At the bow of a moored platform a lightning rod of stainless tube, 38 mm across with a 2.8 mm wall, rises from a flat steel beam 60 mm wide. Its base must spread the load and let the rod be taken down. With the rod's axis as datum, two M10 bolts pass the beam 45 mm to each side, along the beam. Braces hold the rod 0.83 m up, so a 25 m/s gale leaves only about 70 N sideways and 28 N m of bending at the base. It must also pass lightning current, in spray and rain, and 60 are needed a year.

A flat plate under the tube does the job. It is stainless steel 304, so it can be welded to the rod and left bare. I make it 60 mm wide, flush with the beam, and 130 mm long, which leaves 20 mm of metal beyond each bolt axis.

The two 11 mm holes are 90 mm apart. Between the tube's wall and a bolt head about 17 mm stays free for the weld and a spanner.

For the thickness, take wind along the beam first: 28 N m over 90 mm puts 311 N on a bolt. Over the 26 mm to the tube's edge that is 8.1 N m, and a section 60 × 6 mm sees about 22 MPa. Wind across the beam is worse. The beam's corners are rounded by 4 mm, so the plate tips on the edge of the flat top, only 26 mm from the line of the bolts. That takes 1077 N, or 538 N on each bolt, and the same section sees 14 N m and about 39 MPa. Stainless steel 304 yields at about 210 MPa, so 6 mm is enough. The plate is laser cut with 6 mm corner radii and also has an 8 mm hole in the middle.

The part in FreeCAD (millimetres):

```python
"""Rod foot."""

import FreeCAD as App
import Part
from FreeCAD import Vector

TUBE = 60
M10 = 11
ROD_FOOT = 130
ROD_FOOT_T = 6
ROD_BOLT = 45
BOTH = (-1, 1)
w = TUBE
h = ROD_FOOT
thickness = ROD_FOOT_T
holes = [(0, side * ROD_BOLT, M10) for side in BOTH] + [(0, 0, 8)]
corner = 6

flat = Part.makeBox(w, h, thickness, Vector(-w / 2, -h / 2, 0))
upright = [e for e in flat.Edges if e.BoundBox.ZLength > thickness / 2]
flat = flat.makeFillet(corner, upright)
for x, y, d in holes:
    flat = flat.cut(Part.makeCylinder(d / 2, thickness + 2, Vector(x, y, -1)))

result = flat
Part.show(result)
```
